Design the flexible element that passes 3 N m, either way, between two metal hubs at up to 3,600 rpm. Measured from the centre of the gap, the hub faces lie 6.1 mm to each side, and they can close by 0.5 mm in total. Each hub has two wedge jaws 11 mm high, between 14 and 27 mm diameter. Together the four jaws leave four parallel-sided openings, 8.2 mm wide, centred on the axis and 90 degrees apart. The shafts end level with the hub faces. The element must stop the hubs before a jaw tip meets the opposite face, stay inside the 27 mm diameter, and slide in and out by hand. It works in oil mist at -20 to 80 °C, with shaft offsets up to 0.3 mm. The yearly need is 50,000, from one machine with 800 hours to spare.

Oil mist rules out natural rubber, so this is nitrile, at 85 Shore A to limit the squeeze. Four legs 8 mm wide slide into the openings with 0.1 mm a side. Two opposite legs carry the torque in each direction, at 3,000 / (2 × 8.5) = 176 N each.

The legs reach 26.4 mm across. Square ends would put their corners at 13.8 mm radius, outside the hubs, so the ends are crowned. A solid 13.4 mm core clears the jaws' inner faces by 0.3 mm and keeps the shafts apart.

The body is 10.7 mm thick. Four dots on each face, 0.5 mm high, bring it to 11.7 mm, exactly the closed gap, and the jaw tips then still have 0.7 mm. The dots taper so that they leave the mould.

Injection moulding in eight cavities, at an estimated 6.4 minutes a shot, takes 667 hours a year. The gate is trimmed to a small stub on one leg end, inside the hub diameter.

CAD program (FreeCAD, mm):

```python
"""Spider. Centred on the origin, legs along the axes, gate toward +x."""

import math

import FreeCAD as App
import Part
from FreeCAD import Vector

JAWS = 2
SPIDER_D = 26.4
SPIDER_T = 10.7
LEG_W = 8  # a close slip fit between the jaws
LEG_CROWN_R = 6
LEG_CORNER_R = 0.8
CORE_D = 13.4  # solid centre
DOT_D = 3  # dots that stop the hubs at the end of their float
DOT_H = 0.5
DOT_CIRCLE_D = 20
DOT_DRAFT = 15
GATE_W = 3.5  # the trimmed gate on the end of one leg
GATE_H = 1.2
GATE_STUB = 0.05
LEGS = 2 * JAWS
LEG_ANGLE = 180 / LEGS

# a pair of legs along x, with crowned ends
end_x = SPIDER_D / 2
corner_x = end_x - LEG_CROWN_R + math.sqrt(LEG_CROWN_R**2 - (LEG_W / 2) ** 2)
y = LEG_W / 2
z = -SPIDER_T / 2
leg_wire = Part.Wire([
    Part.LineSegment(Vector(-corner_x, -y, z), Vector(corner_x, -y, z)).toShape(),
    Part.Arc(Vector(corner_x, -y, z), Vector(end_x, 0, z), Vector(corner_x, y, z)).toShape(),
    Part.LineSegment(Vector(corner_x, y, z), Vector(-corner_x, y, z)).toShape(),
    Part.Arc(Vector(-corner_x, y, z), Vector(-end_x, 0, z), Vector(-corner_x, -y, z)).toShape(),
])
leg_pair = Part.Face(leg_wire).extrude(Vector(0, 0, SPIDER_T))

core = Part.makeCylinder(CORE_D / 2, SPIDER_T, Vector(0, 0, z))
cross = core.multiFuse([
    leg_pair.rotated(Vector(0, 0, 0), Vector(0, 0, 1), angle)
    for angle in (0, 2 * LEG_ANGLE)
]).removeSplitter()
upright_edges = [e for e in cross.Edges if e.BoundBox.ZLength > SPIDER_T / 2]
spider = cross.makeFillet(LEG_CORNER_R, upright_edges)

# dots on both faces
dot_top_r = DOT_D / 2 - DOT_H * math.tan(math.radians(DOT_DRAFT))
dots = []
for i in range(LEGS):
    angle = math.radians(i * 360 / LEGS)
    dot_x = DOT_CIRCLE_D / 2 * math.cos(angle)
    dot_y = DOT_CIRCLE_D / 2 * math.sin(angle)
    for side in (1, -1):
        dots.append(Part.makeCone(
            DOT_D / 2, dot_top_r, DOT_H,
            Vector(dot_x, dot_y, side * SPIDER_T / 2), Vector(0, 0, side),
        ))

gate = Part.makeBox(
    SPIDER_D / 2 + GATE_STUB, GATE_W, GATE_H,
    Vector(0, -GATE_W / 2, SPIDER_T / 2 - GATE_H),
)

result = spider.fuse(gate).removeSplitter().multiFuse(dots).removeSplitter()
Part.show(result)
```
